- Leads sewing thread into and out of a pair of tension discs, then towards a bobbin.
- Datum: the tension stud's axis at the top of its plastic boss, 11 mm across. The x and y axes follow the flats of the stud's neck.
- The neck is 5.2 mm square, with its corners rounded to 6.6 mm across; a 9 mm collar above clamps the plate.
- The lower disc, 23 mm across, rests its rim on the plate. The discs meet 4 mm above the boss.
- The bobbin's axis is 121 mm away, 17° anticlockwise from +y, with its middle 4.5 mm above the boss. Thread arrives from the opposite side.
- The thread runs at several metres a second and can pull 10 N in a snag. The plate must not turn.
- Needed: 20,000 a year.

Running thread saws into soft metal, so the plate is stamped from 1.2 mm DC01, case-hardened and chromed. Tumbling takes the burrs off.

A 5.3 mm square hole on the neck keeps it from turning. The middle is 23 mm wide, as wide as the discs, so the lower rim is carried at the sides too.

Each end turns up 40° from a bend at y ±11.8 and has a 2.4 mm eye. Flat ends would put the thread below the discs' meeting line. Turned up, the eyes stand 4 mm above the boss, level with the gap and about 0.5 mm below the bobbin's middle. They lie 16.8 mm out along y, clear of the 11.5 mm disc radius.

A 10 N snag acts 3.4 mm above the plate's mid-plane. That is 34 N mm on a 16 × 1.2 mm section, about 9 MPa.

The model, in CadQuery:

```python
"""Guide plate."""

import cadquery as cq

NECK_W = 5.2
NECK_PLAY = 0.1
GUIDE_T = 1.2
GUIDE_BELLY = 13.8
GUIDE_BELLY_R = 20
WING_Y, WING_W, WING_ANGLE, WING_R = 11.8, 16, 40, 2
WING_TIP, WING_TIP_R = [(-0.2, 8), (-5, 8)], 2
EYE_AT, EYE_D = (-1.6, 4.3), 2.4


def flange(face, y, width, thickness, radius, angle):
    """A sheet's bend, starting at y, and the face (drawn from y = 0 on) that it turns up."""
    axis_z = thickness + radius
    bend = (
        cq.Workplane("XZ", origin=(0, y, 0))
        .moveTo(0, thickness / 2)
        .rect(width, thickness)
        .revolve(angle, (0, axis_z), (1, axis_z))
    )
    sheet = (
        cq.Workplane("XY", origin=(0, y, 0))
        .placeSketch(face)
        .extrude(thickness)
        .rotate((0, y, axis_z), (1, y, axis_z), angle)
    )
    return bend.union(sheet)


half = WING_W / 2
wing = (
    cq.Sketch()
    .polygon([(-half, 0), (half, 0), *WING_TIP, (-half, 0)])
    .vertices(">Y")
    .fillet(WING_TIP_R)
    .reset()
    .push([EYE_AT])
    .circle(EYE_D / 2, mode="s")
    .reset()
)
guide = (
    cq.Sketch()
    .polygon([(half, -WING_Y), (GUIDE_BELLY, 0), (half, WING_Y),
              (-half, WING_Y), (-GUIDE_BELLY, 0), (-half, -WING_Y), (half, -WING_Y)])
    .vertices("<X or >X")
    .fillet(GUIDE_BELLY_R)
    .reset()
)
neck = (
    cq.Workplane("XY")
    .rect(NECK_W + NECK_PLAY, NECK_W + NECK_PLAY)
    .extrude(GUIDE_T)
    .edges("|Z")
    .fillet(GUIDE_T / 2)
)
wing_flange = flange(wing, WING_Y, WING_W, GUIDE_T, WING_R, WING_ANGLE)

result = (
    cq.Workplane("XY")
    .placeSketch(guide)
    .extrude(GUIDE_T)
    .cut(neck)
    .union(wing_flange)
    .union(wing_flange.mirror("XZ"))
)
```
